Two upright aluminium plates, 10 mm thick and 170 mm apart inside, form the arm of a moving sculpture. Near the arm's pivot they need a cross-tie that also looks like the cable roller of an old machine.

Its axis lies 112 mm above and 20 mm ahead of the pivot. Both plates have two 5.5 mm holes there, 30 mm above and below the axis, for screws from outside. If the drive's moment passes unevenly, one end is pushed fore and aft against the other with up to 650 N. A diameter of 78 mm still hides behind the plates' outline. The arm is lifted by a small cylinder, so weight matters. The piece is polished and seen from all sides. One is wanted.

A roller is a turned shape, and a large hollow one is stiff for its weight. I turn it from 6061-T6 with a 70 mm outside diameter and a 50 mm bore, 170 mm long, at about 0.8 kg.

The 10 mm wall is centred on the 30 mm screw radius, so each end takes two M5 threads in the middle of the metal.

The fore-and-aft load bends the ends by 650 N × 85 mm = 55 N m. Both screws lie on the upright line through the axis, so each end tips on its rim, 34.5 mm away. That is 55 / (2 × 0.0345) = 0.8 kN per screw, or 56 MPa on an M5 stress area. The drum itself, even at the grooves, sees under 3 MPa in bending.

Three grooves, 6 mm wide and 4 mm deep, give the look of a cable roller. They leave a 6 mm wall and lie well clear of the threads.

CAD program (CadQuery, mm):

```python
"""Drum. Its axis is z, which lies level across the arm; z = 0 is one plate's inner face, and x points up, along the line of the screws."""

import cadquery as cq

SIDES = (-1, 1)
PITCH = {3: 0.5, 4: 0.7, 5: 0.8, 6: 1, 8: 1.25, 10: 1.5, 12: 1.75, 16: 2}
THREAD_DEPTH = {3: 8, 4: 11, 5: 14, 6: 17, 8: 22, 10: 25}
CHEEK_T = 10
LIMB_X = 90
DRUM_D = 70
DRUM_BORE = 50
DRUM_SCREWS = 30
DRUM_GROOVES = (40, 85, 130)


def tapped(m):
    """A blind thread that enters at the origin, along z. It ends in two pitches of core hole and the drill's point."""
    depth = THREAD_DEPTH[m]
    run_on = 2 * PITCH[m]
    core = m - PITCH[m]
    tip = depth + run_on + 0.3 * core
    rim = [(0, -1), (m / 2, -1), (m / 2, depth), (core / 2, depth), (core / 2, depth + run_on), (0, tip)]
    return turned(rim)


def turned(profile):
    """A solid of revolution about z, from (radius, z) corners."""
    return cq.Workplane("XZ").polyline(profile).close().revolve(360, (0, 0), (0, 1))


r, length = DRUM_D / 2, 2 * LIMB_X - CHEEK_T
grooves = [corner for z in DRUM_GROOVES for corner in ((r, z - 3), (r - 4, z - 3), (r - 4, z + 3), (r, z + 3))]
drum = turned([(DRUM_BORE / 2, 0), (r - 0.5, 0), (r, 0.5), *grooves, (r, length - 0.5), (r - 0.5, length), (DRUM_BORE / 2, length)])
hole = tapped(5)
for s in SIDES:
    drum = drum.cut(hole.translate((s * DRUM_SCREWS, 0, 0)))
    drum = drum.cut(hole.mirror("XY").translate((s * DRUM_SCREWS, 0, length)))

result = drum
```
